- Insulates the copper in one slot of a motor core from the earthed iron. The motor runs on a 380 V inverter.
- Slot, measured from the motor's axis: radius 20.6 to 32.5 mm, 3.4 mm wide at the inner end and 6.5 mm at the floor, floor corners of 0.8 mm radius. The core is 116 mm long.
- Wires of 0.83 mm are pushed in through the inner end and must fill the slot well, so every tenth of a millimetre counts.
- A separate wedge closes the inner end afterwards; its legs reach 2.5 mm down inside the liner.
- The coils start to bend 2 mm outside each end of the core, whose stamped edges are sharp.
- The winding may reach 110 °C and is varnished in place.
- 24 a motor, 72,000 a year.

Heat, sharp iron edges and little room point to aramid paper, 0.18 mm thick. It takes about 5 mm² of a 59 mm² slot; a moulded liner would need a thicker wall and cost copper.

The liner is one U-shaped channel that follows the two sides and the floor, with the floor corners rounded to match the slot. The inner end stays open, because the wires enter there and the wedge closes it. The legs run up to radius 20.6, so the wedge laps 2.5 mm inside them and leaves no straight gap from copper to iron.

It is 120 mm long and stands 2 mm out at each end. There the wires leave the slot over paper, not over the stamped edge.

The section is the same all along. A blank cut on a steel-rule die and folded over a hot form makes it, with cheap tools for 72,000 a year.

The part in build123d (millimetres):

```python
"""Slot liner."""

from math import cos, radians, tan
from build123d import *

CORE_L = 116
SLOTS = 24
TOOTH = 2
SLOT_TOP = 20.6
SLOT_FLOOR = 32.5
SLOT_R = 0.8
PAPER = 0.18
CUFF = 2


def between_teeth(count, tooth, inner, outer):
    """The corners of a slot between parallel teeth."""
    half = radians(180 / count)
    side = [(x, x * tan(half) - tooth / 2 / cos(half)) for x in (outer, inner)]
    return side + [(x, -y) for x, y in side[::-1]]


def slot_section(start, inset=0):
    """A stator slot, from the radius start to its floor."""
    with BuildSketch() as slot:
        Polygon(*between_teeth(SLOTS, TOOTH + 2 * inset, start, SLOT_FLOOR - inset), align=None)
        fillet(slot.vertices().group_by(Axis.X)[-1], SLOT_R - inset)
    return slot.sketch


with BuildPart() as liner:
    with BuildSketch(Plane.XY.offset(-CUFF)):
        add(slot_section(SLOT_TOP))
        add(slot_section(SLOT_TOP, PAPER), mode=Mode.SUBTRACT)
    extrude(amount=CORE_L + 2 * CUFF)

result = liner.part
```
